Before loading or a storm, the operator locks a telescope mount's elevation axis by hand. This is the sliding pin that does it. 20 a year, outdoors, used with gloves.

Depths count inward from the guide block's outer face.

- Guide: 16 mm reamed bore, 70.5 mm deep, in an aluminium block.
- Arm to be locked: steel, from 73 to 81 mm deep, with 16.3 mm holes at 142 mm from the elevation axis. Free space behind it.
- Locking torque: 900 N m.
- Withdrawn, the pin must be wholly inside the guide.
- An M5 thumb screw crosses the guide at 7 mm depth, square to the pin. It must keep the pin from falling out, and clamp it both in and out.

900 N m at 142 mm is 6.3 kN across the pin. I fill the bore with a 15.95 mm shank. Shear is then 32 MPa. From the guide's end to the middle of the arm is 6.5 mm, which gives 41 N m and about 103 MPa of bending, well inside what 303 stands. That steel also turns freely and needs no plating outdoors.

The stroke is 13 mm. Pushed in, the tip reaches 83 mm, so the full diameter passes right through the arm beyond a 1.5 mm lead-in chamfer. Drawn back, it stops at 70 mm, half a millimetre inside the guide.

The thumb screw runs in a waist, 12 mm across and 18 mm long: the stroke plus the screw's own 5 mm. Its shoulders end the travel both ways, and the screw clamps on the waist at either end.

A knob of 30 x 14 mm suits a glove. The whole pin, 97.5 mm long, is turned from one bar against the tailstock.

CAD program (FreeCAD, mm):

```python
"""Stow pin. Locks the table for loading, balancing and storms; it bears 900 N m. The thumb screw in its waist keeps it captive, and clamps it in or out."""

import FreeCAD as App
import Part
from FreeCAD import Vector

LEAD = 0.5  # from the drawn-back tip to the guide's end, and from the pushed-in knob to the block
ROTOR_Z = 1
ROTOR_T = 8
OUTER_X = 602
HUB_X = 538
STOW_D = 16
STOW_PLAY = 0.05
STOW_STROKE = 13
STOW_T = 18
STOW_GAP = 2.5
WAIST_D = 12
KNOB_D = 30
KNOB_H = 14
THUMB_D = 5
THUMB_Z = 11


def section(points, chamfers=(), size=LEAD):
    """Half section of a turned piece from (radius, height) points; the listed corners are chamfered."""
    corners = [Vector(r, 0, z) for r, z in points]
    outline = []
    for k, corner in enumerate(corners):
        if k in chamfers:
            for neighbour in (corners[k - 1], corners[(k + 1) % len(corners)]):
                outline.append(corner + (neighbour - corner).normalize() * size)
        else:
            outline.append(corner)
    return Part.Face(Part.makePolygon(outline + outline[:1]))


STOW_NOSE = OUTER_X - (HUB_X + ROTOR_Z + ROTOR_T + STOW_GAP)
WAIST_Z = (THUMB_Z - THUMB_D / 2, THUMB_Z + THUMB_D / 2 + STOW_STROKE)
STOW_TIP, KNOB_Z = LEAD - STOW_NOSE, STOW_T + STOW_STROKE + LEAD


def stow_pin_section():
    """Drawn back. z points outward, and z = 0 lies 18 mm inside the guide block's outer face, so a depth is 18 - z."""
    shank, waist, knob, top = (STOW_D - STOW_PLAY) / 2, WAIST_D / 2, KNOB_D / 2, KNOB_Z + KNOB_H
    return section([(0, STOW_TIP), (shank, STOW_TIP), (shank, WAIST_Z[0]), (waist, WAIST_Z[0]), (waist, WAIST_Z[1]), (shank, WAIST_Z[1]), (shank, KNOB_Z),
                    (knob, KNOB_Z), (knob, top), (0, top)], (1, 7, 8), 1.5)


pin = stow_pin_section().revolve(Vector(0, 0, 0), Vector(0, 0, 1), 360)

result = pin
Part.show(result)
```
